Three tufts of nylon bristle on a spinning hub sweep dirt out of corners towards a robot's suction mouth. Each tuft needs a holder that joins it to the hub and gives way when it catches on a chair leg.

Distances run outward along the tuft from the mouth of its seat in the hub.

- Seat: an ABS trough 4.64 mm wide, open on top, 5.5 mm deep behind the mouth; the holder is glued into it. The hub's top turns 0.7 mm under the robot's underside. In front of the mouth the hub is cleared to 7.6 mm diameter for 4 mm.
- Tuft: a fused root of 2.9 mm diameter, which starts no nearer than 1.5 mm; bristles end at 57 mm.
- 180 rpm; if one tuft jams, 1.8 N sideways at its tip.
- Hair should find no easy way into the seat.
- 600,000 a year.

A stiff holder would pass every snag straight to the hub, so this one is moulded in TPU, which bends and springs back.

A solid stub, 4.6 mm across and 5 mm long, is glued into the hub's trough. With a tuft jammed, it sees 1.8 N x 57 mm = 103 N mm, or 11 MPa; the arm's bored outer end would see 1.8 N x 48 mm = 86 N mm, or 15 MPa, if the root inside it carried nothing. TPU survives both while bending visibly.

At the mouth a collar of 7 mm diameter and 2 mm length sets the depth and covers the seat's mouth against hair, which is left only the 0.7 mm gap over the trough's open top. From there the arm narrows to 4.8 mm and then 4.2 mm, which helps it out of the mould. It bends no more easily there, as the fused nylon root inside is far stiffer than TPU: the give is in the stub at the mouth and in the bristles. A 2.8 mm bore runs from 1.5 mm to the end at 9 mm and grips 7.5 mm of the 2.9 mm root. Everything is round about one axis, which keeps the two-plate mould simple.

The part in CadQuery (millimetres):

```python
"""Brush arm."""

import cadquery as cq

BRUSH_ARM = dict(angle=-86.3, offset=3.3, root=4.5, z=7.2, dip=5.75, stub=4.6, long=14)


def turned(profile):
    """A solid of revolution about z from points (r, z)."""
    return cq.Workplane("XZ").polyline(profile).close().revolve(360, (0, 0, 0), (0, 1, 0))


stub, end = BRUSH_ARM["stub"] / 2, BRUSH_ARM["long"] - 5

result = turned([(0, -5), (stub - 0.3, -5), (stub, -4.5), (stub, 0), (3.5, 0), (3.5, 2), (2.4, 4), (2.1, end), (1.4, end), (1.4, 1.5), (0, 1.5)])
```
